- Carries one lift motor and its controller on an aircraft's boom; 96 a year.
- Datum: the motor's axis; y along the boom, toward its end.
- Motor: base 103 mm across, four M4 screws from behind on a 60 mm circle. Its cooling air passes through eight 15 mm holes in the base, at (±39.1, ±10.5) and (±28.6, ±28.6).
- Below: two clamps with flat ends 10 mm square, and M5 bolts at x ±31, y ±68.
- Controller: 35 mm wide, centred at y -135, two M3 screws at x 0, y -93 and -177.
- Pod shell: three M3 screws at (±30, -90) and (0, 84).
- Loads: 190 N of thrust, away from the clamps or toward them, and 6.75 N m of torque.
- Salt spray; the rotor's wash blows through the pod.

Everything bolts to one plane, so a flat 3 mm sheet of 6061-T6 does the whole job. The laser cuts it, the five M3 holes are tapped, and it is anodised.

Between the clamps it is a beam 136 mm long. The motor's screws bring the thrust in 21 mm from the middle, so the moment is 95 N x 47 mm = 4.5 N m. The weakest section is across the 44 mm hole under the motor and the air notches beside it, where 23 mm of the 76 mm width is left: 4,450 / 34.5 = 129 MPa, without counting the motor's stiff base. Yield is 240.

Beyond the clamps only the controller and the shell have to be held, so the plate narrows to 40 mm and has a 24 x 68 window under the controller. Two more windows, partly under the motor, save weight. Tapping the sheet itself means that controller and shell go on from outside, with no nuts to hold in the pod.

With plain edges and no holes for air, the plate chokes the motor: it shuts four of the eight air holes in the base and covers two fifths of each of the others, which leaves 30% of their area open. So it has four 12 mm holes at (±28.6, ±28.6) and four notches of 7.5 mm radius in its long edges, centred at (±39.1, ±10.5). That opens 82%. Holes of the full 15 mm would cut under the heads of the motor's screws.

The model, in CadQuery:

```python
"""Motor plate. Here y is measured from the boom's middle, so the motor's axis is at y = 590; z = 0 is the face on the clamps."""

import math
import cadquery as cq

CLEAR = {3: 3.4, 4: 4.5, 5: 5.5, 6: 6.6, 8: 9}
LUG_REACH = 5
LIFT_CONTROLLER = (74, 35, 22)
ROTOR_Y = 590
POD_SCREWS = ((-30, 500), (30, 500), (0, 674))
CLAMP_W = 72
CLAMP_BOLT = 31
POD_CLAMPS = (522, 658)
MOTOR_PLATE_T, CONTROLLER_Y = 3, 455
LIFT_MOTOR_CIRCLE = 60


def circle_of(d, count=4, first=45):
    turns = [math.radians(first + 360 * k / count) for k in range(count)]
    return [(d / 2 * math.cos(a), d / 2 * math.sin(a)) for a in turns]


def both(points):
    """The points and their mirror images across x = 0."""
    return [(side * p[0], *p[1:]) for p in points for side in (1, -1)]


def window(width, height, radius, y):
    return (
        cq.Workplane("XY", origin=(0, y, 0))
        .rect(width, height)
        .extrude(MOTOR_PLATE_T)
        .edges("|Z")
        .fillet(radius)
    )


def controller_feet():
    reach = LIFT_CONTROLLER[0] / 2 + LUG_REACH
    return [(0, CONTROLLER_Y + s * reach) for s in (1, -1)]


w, (y0, y1) = CLAMP_W / 2 + 2, POD_CLAMPS
half = [(20, CONTROLLER_Y - 49), (20, y0 - 45), (w, y0 - 29), (w, y1 + 8), (10, y1 + 23)]
plate = (
    cq.Workplane("XY")
    .polyline([*half, *((-x, y) for x, y in half[::-1])])
    .close()
    .extrude(MOTOR_PLATE_T)
    .edges("|Z")
    .fillet(5)
)
for d, points in (
    (CLEAR[5], both([(CLAMP_BOLT, y) for y in POD_CLAMPS])),
    (CLEAR[4], [(x, ROTOR_Y + y) for x, y in circle_of(LIFT_MOTOR_CIRCLE)]),
    (44, [(0, ROTOR_Y)]),
    (12, both([(28.6, ROTOR_Y + y) for y in (28.6, -28.6)])),  # the motor's cooling air; they stay clear of its screws' heads
    (15, both([(39.1, ROTOR_Y + y) for y in (10.5, -10.5)])),  # the same, as notches in the long edges
    (3, [*POD_SCREWS, *controller_feet()]),
):
    plate = plate.pushPoints(points).circle(d / 2).cutBlind(MOTOR_PLATE_T)

result = (
    plate.cut(window(24, 68, 8, CONTROLLER_Y))
    .cut(window(32, 52, 10, ROTOR_Y - 59))
    .cut(window(32, 40, 10, ROTOR_Y + 53))
)
```
